Inside a drone's tail, the ignition box (190 g), the starter's controller (160 g) and the throttle servo need one carrier that leaves the hull rearward together with the engine bulkhead. That bulkhead, from y 2731 to 2735, has slots 3.2 mm wide round x 6.5, at z 441 to 457 and 546 to 565. Ahead, the last hull frame spans y 2520 to 2532 and has an upward-open fork 3.2 mm wide on the same plane, with its floor at z 546 and its top at z 559; over the upper 6 mm its mouth flares to 9 mm. The servo's shaft is at y 2665, z 452, its case is 36 × 15 mm, and its M3 ears lie 12 mm behind and 32 mm ahead of the shaft. The boxes have M3 feet 92 and 84 mm apart. The engine shakes the tail at up to 90 Hz. Fifty are built each year.

The carrier is a flat 3 mm plate of 6061-T6, laser-cut and tapped. It stands lengthwise, so one box can sit on each face, and 3 mm gives an M3 screw six threads.

Two tongues at the rear are bonded into the bulkhead's slots. Held there alone, the plate would be a cantilever 180 mm long and would swing with the engine. So its upper front corner runs on as a tongue to y 2512, right through the frame's fork, which holds it sideways but lets it slide out rearward. A ramp 10 mm long and 12 mm high under the tip guides it in blind. Whether this lifts the plate's own frequency above 90 Hz is to be tested.

The servo drops into a 36.4 × 15.4 mm cut-out. Two windows with 14 mm corners remove weight where nothing is screwed on.

The part in CadQuery (millimetres):

```python
"""Tail web. Stands between the firewall and the last frame, and carries the throttle servo, the ignition box and the starter's controller."""

import cadquery as cq

PORT, STARBOARD = 1, -1
SIDES = (PORT, STARBOARD)
BODY_END = 2735
LINK_PLATE = 3
SERVO_CASE = (-8, 28, 15, 33)
SERVO_EARS = (-12, 32)
FIREWALL = 4
FOOT = 12
THROTTLE_AT = (8, 2850, 452)
THROTTLE_SERVO_Y = 2665
TAIL_WEB, TAIL_WEB_TENONS = (2550, 441, 565), ((441, 457), (546, 565))  # from y, from z, to z; z of the tenons in the firewall
WEB_TONGUE, TONGUE_RAMP = (2512, 547), (10, 12)  # y of its tip and z of its underside; length and rise of the ramp that leads it in
IGNITION_AT, IGNITION = (2610, 528), (80, 50, 28)
STARTER_AT, STARTER = (2610, 542), (72, 44, 24)  # its controller, on the web's other side


def lengthwise(x):
    """A workplane in side view: its x aft, its y up, its z to port."""
    return cq.Workplane("YZ", origin=(x, 0, 0))


def slab(y0, y1, z0, z1, radius):
    """A block as thick as the web, a rectangle in side view, with round corners."""
    return (
        lengthwise(THROTTLE_AT[0])
        .center((y0 + y1) / 2, (z0 + z1) / 2)
        .rect(y1 - y0, z1 - z0)
        .extrude(-LINK_PLATE)
        .edges("|X")
        .fillet(radius)
    )


def servo_seat(y, z, way=1):
    """The cut-out for a servo whose shaft is at (y, z), and the places of its two M3 holes."""
    x0, x1, thickness, _ = SERVO_CASE
    ends = sorted((y + way * (x0 - 0.2), y + way * (x1 + 0.2)))
    case = slab(*ends, z - thickness / 2 - 0.2, z + thickness / 2 + 0.2, 0.5)
    return case, [(y + way * ear, z) for ear in SERVO_EARS]


def web_screws():
    """Of the ignition box, and of the starter's controller."""
    return [(y + s * (size[0] + FOOT) / 2, z) for (y, z), size in ((IGNITION_AT, IGNITION), (STARTER_AT, STARTER)) for s in SIDES]


(front, bottom, top), (tip, under), (ramp, rise) = TAIL_WEB, WEB_TONGUE, TONGUE_RAMP
(_, low_tenon_top), (high_tenon_bottom, _) = TAIL_WEB_TENONS
shoulder = BODY_END - FIREWALL
outline = [
    (front, bottom),
    (BODY_END, bottom),
    (BODY_END, low_tenon_top),
    (shoulder, low_tenon_top),
    (shoulder, high_tenon_bottom),
    (BODY_END, high_tenon_bottom),
    (BODY_END, top),
    (tip, top),
    (tip, under + rise),
    (tip + ramp, under),
    (front - ramp, under),
    (front, under - rise),
]
servo_case, servo_screws = servo_seat(THROTTLE_SERVO_Y, THROTTLE_AT[2], -1)

result = (
    lengthwise(THROTTLE_AT[0])
    .polyline(outline)
    .close()
    .extrude(-LINK_PLATE)
    .pushPoints(servo_screws + web_screws())
    .circle(1.5)
    .cutBlind(-LINK_PLATE)
    .cut(servo_case)
    .cut(slab(2562, 2615, 453, 492, 14))
    .cut(slab(2676, 2712, 492, 550, 14))
)
```
